A driverless vehicle of 550 kg has a welded steel chassis. This part is the upright beam along each side, between floor plate and deck. Datum: the floor, midway between the drive wheels; y runs lengthwise.

- It stands on the floor plate, whose top is at z 24.8, with its outer face 264 from the middle.
- Deck spacers stand on it at z 232, at y -235, -50 and 235, 23 inside the outer face on the right and 45 on the left. A spring support is screwed on at y -132 and -88, 34 inside, and a battery strap at y 132, also 34 inside. The screws of all three, deck, support and strap, are M6 and thread into the beam's top.
- Castor pads, tops at z 114, reach from y 295 to 428 at both ends and are welded to it.
- A 14 mm pivot pilot sits at y 215, z 100.
- A drive unit 90 mm square passes through at y 0, z 100, and swings 4 degrees up and down about that pivot.
- One castor may push up with 1,900 N at y 415.
- 80 a year, left and right.

The beam needs height for stiffness and a flat top for the spacers, so I cut it from 6.35 mm S235 and fold a 54 mm flange inward at z 232. Four tabs locate it in the floor plate for welding.

The drive unit needs a notch 112 wide, up to z 170. Above it remains an angle of 62 x 54 mm with a section modulus of about 6,000 mm³. The castor's 1,900 N x 415 mm gives 130 MPa there, a little over half of yield, without counting the floor plate.

Each end runs out as a horn over the castor pad, so the pad is welded along the web and its load enters directly.

The outline is symmetric in y and carries the holes of both sides. One piece therefore serves left and right, at the price of a few unused holes. All M6 holes and the pivot holes are cut undersize and finished after welding, because the heat would move them.

The part in CadQuery (millimetres):

```python
"""Side web, drawn for the right, with its outer face on x = 0. Its outline is symmetric in y and it has the holes of both sides, so that the same piece, turned half round about z, serves the left."""

import cadquery as cq

SIDES = (-1, 1)
LEAD = 0.5  # lead-in chamfer
FLOOR_Z, FLOOR_T = 20, 4.76
FLOOR_TOP = FLOOR_Z + FLOOR_T
WEB_X, WEB_T, WEB_R, WEB_TOP, WEB_FLANGE, WEB_Y = 264, 6.35, 8, 232, 54, 295
WEB_SHOULDER, WEB_NOTCH, HORN = 245, (112, 170), [(400, 126), (273, 175)]  # each end of a web reaches over a castor
CASTOR_H = 106
CASTOR_PAD_T = 7.94
CASTOR_PAD_TOP = CASTOR_H + CASTOR_PAD_T
TAB_W = 24
TAB_H = FLOOR_T - 0.5
WEB_TABS = (-250, -100, 100, 250)
SPACER_X = 230
SPACER_Y = (-235, -50, 235)
SPACER_SHIFT = 11
WHEEL_D = 200
AXLE_Z = WHEEL_D / 2
PIVOT_Y = 215
PIVOT_PILOT = (14, 6)
SPRING_Y = -110
SPRING_SCREWS = [(SPACER_X, SPRING_Y + d) for d in (-22, 22)]


def mirrored(corners):
    """An outline that is symmetric in x, from its right half."""
    return [*corners, *[(-x, y) for x, y in reversed(corners)]]


def both_sides(points):
    return [(s * x, y) for s in SIDES for x, y in points]


SPACERS = [(s * SPACER_X + SPACER_SHIFT, y) for s in SIDES for y in SPACER_Y]
WEB_SCREWS = [(abs(x) - WEB_X, y if x > 0 else -y) for x, y in (*SPACERS, *both_sides(SPRING_SCREWS))]

shoulder = WEB_TOP - WEB_R - WEB_T - 8

# bent sheet: the web and its top flange
sheet = (
    cq.Workplane("XZ")
    .polyline([
        (0, FLOOR_TOP),
        (0, WEB_TOP),
        (-WEB_FLANGE, WEB_TOP),
        (-WEB_FLANGE, WEB_TOP - WEB_T),
        (-WEB_T, WEB_TOP - WEB_T),
        (-WEB_T, FLOOR_TOP),
    ])
    .close()
    .extrude(WEB_SHOULDER, both=True)
    .edges(cq.selectors.NearestToPointSelector((-WEB_T, 0, WEB_TOP - WEB_T)))
    .fillet(WEB_R)
    .edges(cq.selectors.NearestToPointSelector((0, 0, WEB_TOP)))
    .fillet(WEB_R + WEB_T)
)

# flat plate with a horn at each end
plate = (
    cq.Workplane("YZ")
    .polyline(mirrored([
        (WEB_Y, FLOOR_TOP),
        (WEB_Y, CASTOR_PAD_TOP),
        (HORN[0][0], CASTOR_PAD_TOP),
        *HORN,
        (WEB_SHOULDER, shoulder),
    ]))
    .close()
    .extrude(-WEB_T)
)

notch = (
    cq.Workplane("YZ")
    .rect(WEB_NOTCH[0], 2 * WEB_NOTCH[1])
    .extrude(-WEB_T)
    .edges("|X")
    .fillet(15)
)
windows = (
    cq.Workplane("YZ")
    .pushPoints([(s * 130, 115) for s in SIDES])
    .rect(76, 110)
    .extrude(-WEB_T)
    .edges("|X")
    .fillet(20)
)
tabs = (
    cq.Workplane("YZ")
    .pushPoints([(y, FLOOR_TOP) for y in WEB_TABS])
    .rect(TAB_W, 2 * TAB_H)
    .extrude(-WEB_T)
)

part = sheet.union(plate).cut(notch).cut(windows).union(tabs)

# pivot holes, with their lead-in on the outer face
part = (
    part.copyWorkplane(cq.Workplane("YZ"))
    .pushPoints([(s * PIVOT_Y, AXLE_Z) for s in SIDES])
    .cskHole(PIVOT_PILOT[0], PIVOT_PILOT[0] + 2 * LEAD, 90, WEB_T)
)

# screw holes in the flange
part = (
    part.copyWorkplane(cq.Workplane("XY", origin=(0, 0, WEB_TOP)))
    .pushPoints(WEB_SCREWS)
    .hole(6, WEB_T)
)

result = part
```
